This beam under a mower's nose carries both steered front wheels, guides the bumper and houses two wire-sensing coils. Datum: front axle x = 0 (rearward positive), centreline y = 0, ground z = 0.

- Housing floor above: z 140; eight 4.2 mm screws at x ±23, y ±139; x 22, y ±45; x −16, y ±45.
- Steering axes: x 0, y ±165. Each has two bearings, 20 × 32 × 7, at z 134 to 141 and 156 to 163.
- Floor openings round them: 43.1 mm, sealed by O-rings 38 × 3 at z 140 to 144; above that a collar, bore 38.9 mm, up to z 146.2.
- A link centres on each upper bearing's housing, bore 37.5 mm, z 160.4 to 163.4.
- Wheel carriers have a lug at 20.5 to 27 mm radius, 4 mm thick, up to z 135.5, which points outboard when the wheel is straight; stop it at 95° each way.
- Bumper arms: slide 22 mm on bushes at x −64, y ±185, seated at z 153. Their tails reach back to x 0 at y ±199, just above that height.
- Bumper's ends: rear edges at x −71, y ±203 to 206; stop them after the same 22 mm.
- Coils: 12 × 45 mm, upright, x −36, y ±70, low.
- 46 N fore and aft at each tyre's foot; 300 N on the bumper.
- Wet; 3,000 a year.

The bearings decide the material. A 46 N push at the ground loads the lower bearing with 46 × 159.5 / 22 = 334 N, and its seat must keep its size when wet. Glass-filled PBT takes up little water, so I choose it over nylon. The beam is injection moulded, with spare stock on seats and pilots that is then milled away. Seats are 31.92 mm for a press fit.

The beam is a channel, open below, with a 3 mm deck, a skirt and cross ribs. Towers 38.4 mm across rise through the floor. They squeeze the O-rings by about a fifth on their sides, so the beam can flex without opening the seal. Ribs beside each tower meet the lug at 95°.

In front, a ribbed trough hangs to z 66 and holds the coils near the ground, with a drain in its floor. Shelves at each end carry the bumper's bushes, and upright cheeks take a knock on its corners.

The model, in build123d:

```python
"""Cross member. The front axle is at x = -332 here; y and z are as in the brief.

stock: what the moulding has to spare on its bearing seats and pilots; 0 gives the finished part.
"""

import math
from build123d import *

SIDES = (-1, 1)  # left, right
CUT = Mode.SUBTRACT
WALL = 2.8
DRAFT, PIN_DRAFT = 1, 0.55
CLEAR = 4.6
FRONT_TRACK = 165
FRONT_X = -332
STEER_STOP = 95
BUMP = 22


def paired(points):
    return [(x, side * y) for x, y in points for side in SIDES]


FRONT_FLOOR = 140
BEAM_R, BEAM_FOOT = 31.5, 127.5
APRON, APRON_FOOT, APRON_RIBS = (-381, -357, 108), 66, (-375, -369, -363)
BEAM_SCREWS = paired([(-355, 139), (-309, 139), (-310, 45), (-348, 45)])
TOWER_D, LOWER_BEARING, UPPER_BEARING = 38.4, 134, 156
BEARING_D = 32
BEARING_W = 7
BEARING_SEAT = 31.92
TOWER_TOP, TOWER_PILOT, TOWER_STEP = UPPER_BEARING + BEARING_W, 37.4, 3
LUG_T = 4
LUG_SPAN = (20.5, 27)
COIL_X = -368
BUMPER_X = -458
BUMPER_BOW = 780
BUMPER_DEPTH = 26
BUMPER_HALF = 206
ARM_Y = 200.6
ARM_IN = 173
ARM_Z = 153.3
ARM_TOP = 175
GUIDE_X = -396
GUIDE_Y = 185
SHELF_FRONT = -404
RAIL, CHEEK_Y = (-346, -318, 197.4, 201), (203, 206, 208.6)  # the tail of a bumper arm runs over each rail


def rect(u0, u1, v0, v1, r=0):
    return [(u0, v0, r), (u1, v0, r), (u1, v1, r), (u0, v1, r)]


def grown(points, grow):
    """Corners (u, v) or (u, v, radius), offset outward."""
    spots = [Vector(*p[:2]) for p in points]
    turn = math.copysign(1, sum(a.cross(b).Z for a, b in zip(spots, spots[1:] + spots[:1])))
    corners = []
    for k, (_, _, *radius) in enumerate(points):
        a, b = (spots[k] - spots[k - 1]).normalized(), (spots[(k + 1) % len(spots)] - spots[k]).normalized()
        tip = spots[k] + (a + b).cross(Vector(0, 0, turn)) * (grow / (1 + a.dot(b)))
        corners.append((tip.X, tip.Y, max(radius[0] + grow * math.copysign(1, turn * a.cross(b).Z), 0.3) if any(radius) else 0))
    return corners


def rounded(corners, at=0):
    """Each corner as one point, or as the start, middle and end of its arc."""
    spots = [Vector(u, v, at) for u, v, _ in corners]
    for k, (tip, (_, _, radius)) in enumerate(zip(spots, corners)):
        a, b = (tip - spots[k - 1]).normalized(), (spots[(k + 1) % len(spots)] - tip).normalized()
        half = math.acos(max(-1, min(a.dot(b), 1))) / 2
        reach = radius * math.tan(half)
        yield [tip - a * reach, tip + (b - a).normalized() * (radius / math.cos(half) - radius), tip + b * reach] if radius else [tip]


def outline(points, at=0, grow=0, plane=Plane.XY):
    """A sketch through corners, at a height over the plane and offset outward by grow."""
    corners, edges = list(rounded(grown(points, grow), at)), []
    for corner, following in zip(corners, corners[1:] + corners[:1]):
        if len(corner) == 3:
            edges.append(Edge.make_three_point_arc(*corner))
        edges.append(Edge.make_line(corner[-1], following[0]))
    return plane * Face(Wire(edges))


def drafted(points, start, end, draft=DRAFT, grow=0, plane=Plane.XY, edge=0):
    """A sketch drawn from one height to another, narrowing on the way; edge rounds its far rim."""
    way = Axis(plane.from_local_coords((0, 0, start)), plane.z_dir * (end - start))
    solid = Solid.extrude(outline(points, start, grow, plane), plane.z_dir * (end - start))
    if draft:
        solid = solid.draft(solid.faces().sort_by(way)[1:-1], Plane(way.position, z_dir=way.direction), draft)
    return solid.fillet(edge, solid.faces().sort_by(way)[-1].edges()) if edge else solid


def peg(spot, d, start, end, draft=0, plane=Plane.XY):
    """A round boss or core pin that is d across at start, and narrows toward end."""
    length = abs(end - start)
    foot = Plane(plane.from_local_coords((*spot[:2], start)), plane.x_dir, plane.z_dir * (end - start))
    return Solid.make_cone(d / 2, d / 2 - length * math.tan(math.radians(draft)), length, foot) if draft else Solid.make_cylinder(d / 2, length, foot)


def pegs(spots, *sizes, **more):
    return [peg(spot, *sizes, **more) for spot in spots]


def guide_hole(side):
    """Countersunk from below, so that nothing hangs under the shelf."""
    spot, under = (GUIDE_X, side * GUIDE_Y), ARM_Z - 3.3
    return peg(spot, 8.96, under, under + 2.3, 45).fuse(peg(spot, 4.4, under, under + 3))


def bow_x(behind, y):
    return BUMPER_X + BUMPER_BOW - math.sqrt((BUMPER_BOW - behind) ** 2 - y ** 2)


stock = 0

front, back, half = APRON
kingpins = paired([(FRONT_X, FRONT_TRACK)])
beam = rect(FRONT_X - BEAM_R, FRONT_X + BEAM_R, -FRONT_TRACK - BEAM_R, FRONT_TRACK + BEAM_R, BEAM_R - 0.5)
apron = rect(front, back, -half, half, 9)
under, shelf, step = FRONT_FLOOR - 3, ARM_Z - 0.3, TOWER_TOP - TOWER_STEP
turn = math.radians(STEER_STOP - 90)
lock = FRONT_TRACK - LUG_SPAN[1] * math.sin(turn) - LUG_T / 2 * math.cos(turn)
cheek = bow_x(BUMPER_DEPTH, BUMPER_HALF) + BUMP

def bracket(end):
    return [(-372, FRONT_FLOOR), (-367.5, FRONT_FLOOR), (-367.8, shelf), (end, shelf), (end - 0.1, shelf - 3), (-372.3, shelf - 3)]

with BuildPart() as member:
    add(drafted(beam, FRONT_FLOOR, BEAM_FOOT))
    add(drafted(beam, FRONT_FLOOR, under, 2, 0.5))
    add([drafted(rect(-372, x, -y, y, 1), FRONT_FLOOR, under, 2) for x, y in ((-362, CHEEK_Y[2] + 0.1), (RAIL[1] + 0.5, RAIL[3] + 0.5))])
    add(drafted(beam, BEAM_FOOT, under, 1, -3), mode=CUT)
    add(drafted(apron, FRONT_FLOOR, APRON_FOOT, edge=4))
    add([drafted(rect(x - 1.7, x + 1.7, -half - 2, half + 2, 1.2), FRONT_FLOOR, APRON_FOOT + 10, 0.8) for x in APRON_RIBS])
    add([drafted(rect(FRONT_X - 29, FRONT_X + 29.5, y - 1.1, y + 1.1), under, BEAM_FOOT + 1) for y in (-114, -75, -25, 25, 75, 114)])
    add(drafted(apron, FRONT_FLOOR, APRON_FOOT + 3, grow=-WALL, edge=1.5), mode=CUT)
    add(peg((COIL_X, 0), 4, APRON_FOOT, APRON_FOOT + 3), mode=CUT)  # drain
    # kingpin towers, with a bearing seat at each end and a pilot for the steering link
    add(pegs(kingpins, TOWER_D, FRONT_FLOOR, TOWER_TOP if stock else step, 0.7) + pegs(kingpins, TOWER_D, FRONT_FLOOR, LOWER_BEARING, 1))
    add(pegs(kingpins, TOWER_PILOT, step, TOWER_TOP))
    # ribs beside each tower end the steering just past full lock
    add([drafted(rect(*sorted((FRONT_X + way * 18.2, FRONT_X + way * 29.5)), *sorted((side * lock, side * (lock - 2.6)))), under, BEAM_FOOT + 0.5, PIN_DRAFT)
         for way in SIDES for side in SIDES])
    add(pegs(kingpins, BEARING_D - 2.2, LOWER_BEARING, UPPER_BEARING, 0.7), mode=CUT)
    for z, mouth, way in ((LOWER_BEARING, LOWER_BEARING, 1), (UPPER_BEARING, TOWER_TOP, -1)):
        add(pegs(kingpins, BEARING_SEAT - 2 * stock, z, z + BEARING_W) + pegs(kingpins, BEARING_D + 0.8, mouth, mouth + way, 30), mode=CUT)
    # for each of the bumper's arms a shelf, a rail, and a cheek that takes a knock on the bumper's corner
    for side in SIDES:
        web = [(SHELF_FRONT + 1, shelf), (-368, shelf), (-368.3, shelf + 18), (-382, shelf + 18), (SHELF_FRONT + 1.2, shelf + 4)]
        add(drafted(web, -side * 150, -side * ARM_Y, 0, plane=Plane.XZ) & drafted(rect(-430, -360, *sorted((side * (ARM_IN - 5), side * (ARM_IN - 2.2)))), shelf, ARM_TOP))
        add(drafted(bracket(SHELF_FRONT), -side * (ARM_IN - 5.2), -side * (RAIL[2] - 1.4), 0, plane=Plane.XZ))
        add(drafted(bracket(cheek), -side * GUIDE_Y, -side * CHEEK_Y[2], 0, plane=Plane.XZ))
        add([drafted(rect(x, -367.8, *sorted((side * CHEEK_Y[0], side * y))), shelf, ARM_TOP, PIN_DRAFT) for x, y in ((cheek, CHEEK_Y[1]), (-371, CHEEK_Y[2]))])
        add(drafted(rect(-369, RAIL[1], *sorted((side * RAIL[2], side * RAIL[3]))), FRONT_FLOOR, shelf, PIN_DRAFT))
        add(guide_hole(side), mode=CUT)
    add(pegs(BEAM_SCREWS, CLEAR, under, FRONT_FLOOR), mode=CUT)

result = member.part
```
